A quadcopter's battery pack slides into its body from the tail and is charged outside it; this is the pack's lower half. Sizes are from the centre line and the ground, y aft. The bay has walls at x ±11.55, lips at z 13.25 and stops at y -15.15; the aircraft's tail ends at y 44, and fingers must grip the pack behind it. The upper half meets this one at z 21.4 and is welded on, with two 1.5 mm pins at (±9.1, 45.5). Its spring tongue, 12 mm wide, rooted at y 29 and with its underside at z 25.35, must be stopped after 2.4 mm of travel near y 50. Inside go a pouch cell, 20 x 45 x 9 mm, which warms in use, and a charge board, 20 x 12 x 0.8 mm, with a USB socket 7.5 x 2.6 mm facing forward. A power socket, 9 x 5 mm, is centred in the front at z 21.4. The pack weighs 22 g. 200,000 a year.

The bay leaves 23.1 mm of width for a 20 mm cell, so walls must be thin: 1.05 mm of moulded ABS, which also welds well to its other half. The tray is 22.8 mm wide, 0.15 mm clear at each side, and its front edge is bevelled to ride onto the bay's lips.

It runs back to y 51, so 7 mm stands out of the tail, with three low ribs underneath for a fingertip.

The charge board lies on two ledges at the front, so its USB socket looks out of a notch under the power socket. A low cross rib keeps the board off the cell. Six slots, 16 x 3.8 mm, air the cell from below.

The rear wall rises 1.55 mm above the seam behind the cell. There it stops the spring tongue before it can press on the pouch, even when the cell has swollen a little. Two posts with 1.6 mm holes locate the other half for welding.

The model, in CadQuery:

```python
"""Battery tray."""

import math
import cadquery as cq

DRAFT = 0.6  # degrees, on flat walls
PACK = dict(half=11.4, front=-15.1, back=51, low=13.4, seam=21.4, high=26.75, wall=1.05)
PACK_NOSE, PACK_PIN = (1, 0.6), (9.1, 45.5)  # lead-in above and below: long, deep; the pins that locate the halves
PACK_SLOT = (16, 3.8, 6)  # vents: long, wide, pitch
GRIP_Y = (46.2, 48.3, 50.4)
GRIP_H = 0.6
CELL = dict(w=20, l=45, t=9, y=-4.5, end=4, step=3.5)  # its first 4 mm are the protection board, which lies 3.5 above its underside
CHARGER = dict(w=20, l=12, r=1, t=0.8, y=-7.9, z=15)  # charge board
USB_W = 7.5
LATCH_W = 12
LATCH_T = 1.4
LATCH_TRAVEL = 2.4
PLUG_W = 9
PLUG_H = 5


def tan(degrees):
    return math.tan(math.radians(degrees))


def block(x0, x1, y0, y1, z0, z1):
    """A plain block between two corners."""
    return cq.Workplane("XY", origin=(x0, y0, z0)).box(x1 - x0, y1 - y0, z1 - z0, centered=False)


def pack_plan(z, inset):
    """The outline of the battery's case at height z, drawn inward by inset."""
    x, y0, y1 = PACK["half"] - inset, PACK["front"] + inset, PACK["back"] - inset
    nose, tail = max(1.3 - inset, 0.2), 4 - inset
    return (
        cq.Workplane("XY", origin=(0, 0, z))
        .moveTo(nose - x, y0)
        .lineTo(x - nose, y0)
        .tangentArcPoint((x, y0 + nose), relative=False)
        .lineTo(x, y1 - tail)
        .tangentArcPoint((x - tail, y1), relative=False)
        .lineTo(tail - x, y1)
        .tangentArcPoint((-x, y1 - tail), relative=False)
        .lineTo(-x, y0 + nose)
        .tangentArcPoint((nose - x, y0), relative=False)
        .close()
        .val()
    )


def pack_body(z, inset=0.0):
    """The case's outline drawn from the seam down to z, narrowing by DRAFT on the way."""
    narrow = (PACK["seam"] - z) * tan(DRAFT)
    return cq.Solid.makeLoft([pack_plan(PACK["seam"], inset), pack_plan(z, inset + narrow)], True)


floor, inner, behind = PACK["low"] + PACK["wall"], PACK["half"] - PACK["wall"], CHARGER["y"] + CHARGER["l"] / 2 + 0.1

# half of the battery's case, with its lead-in, its slots and the socket's notch
run, drop = PACK_NOSE
lead_in = (
    cq.Workplane("YZ")
    .polyline([
        (PACK["front"] - run, PACK["low"] + 2 * drop),
        (PACK["front"] + 2 * run, PACK["low"] - drop),
        (PACK["front"] - run, PACK["low"] - drop),
    ])
    .close()
    .extrude(60, both=True)
)
tray = (
    cq.Workplane(obj=pack_body(PACK["low"]))
    .cut(lead_in)
    .cut(pack_body(floor, PACK["wall"]))
    .cut(block(-PLUG_W / 2, PLUG_W / 2, PACK["front"] - 1, PACK["front"] + 2, PACK["seam"] - PLUG_H / 2, PACK["seam"]))
)
long, wide, pitch = PACK_SLOT
for k in range(6):
    y = CELL["y"] + 7 + k * pitch
    slot = block(-long / 2, long / 2, y, y + wide, PACK["low"], floor)
    tray = tray.cut(slot.edges("|Z").fillet(wide / 2 - 0.05))

# under the power socket, for a USB micro-B receptacle: the pack is charged outside the aircraft
usb_low, usb_half = CHARGER["z"] + CHARGER["t"] - 0.3, USB_W / 2 + 0.4
usb_top = usb_half + (PACK["seam"] - usb_low) * tan(DRAFT)
usb_notch = (
    cq.Workplane("XZ", origin=(0, PACK["front"] + 2, 0))
    .polyline([(-usb_half, usb_low), (usb_half, usb_low), (usb_top, PACK["seam"]), (-usb_top, PACK["seam"])])
    .close()
    .extrude(3)
)
tray = tray.cut(usb_notch)

# the charge board lies on two ledges, and a rib keeps it off the cell
ledge = block(inner - 1.1, inner + 0.3, PACK["front"] + 0.9, behind + 0.5, floor - 0.2, CHARGER["z"])
tray = (
    tray.union(ledge)
    .union(ledge.mirror("YZ"))
    .union(block(-inner - 0.3, inner + 0.3, behind, behind + 0.95, floor - 0.2, floor + CELL["step"] - 0.4))
)

pin_x, pin_y = PACK_PIN
pin_h, bore_h = PACK["seam"] - PACK["low"] - 0.5, PACK["seam"] - floor - 2.5
for x in (pin_x, -pin_x):
    mouth, down = cq.Vector(x, pin_y, PACK["seam"]), cq.Vector(0, 0, -1)
    tray = tray.union(cq.Solid.makeCone(1.9, 1.9 + pin_h * tan(DRAFT), pin_h, mouth, down))
    tray = tray.cut(cq.Solid.makeCone(0.8, 0.8 - bore_h * tan(DRAFT), bore_h, mouth, down))

# this stops the latch's tip; over the cell's end, where it has bent less, the latch is then still 0.9 above a new cell, which may swell by a tenth
tray = tray.union(
    block(
        -LATCH_W / 2 - 0.9, LATCH_W / 2 + 0.9,
        PACK["back"] - PACK["wall"], PACK["back"],
        PACK["seam"], PACK["high"] - LATCH_T - LATCH_TRAVEL,
    )
)
for y in GRIP_Y:
    grip = block(-LATCH_W / 2 - 1, LATCH_W / 2 + 1, y - 0.5, y + 0.5, PACK["low"] - GRIP_H, PACK["low"])
    tray = tray.union(grip.edges("|Z").fillet(0.3))

result = tray
```
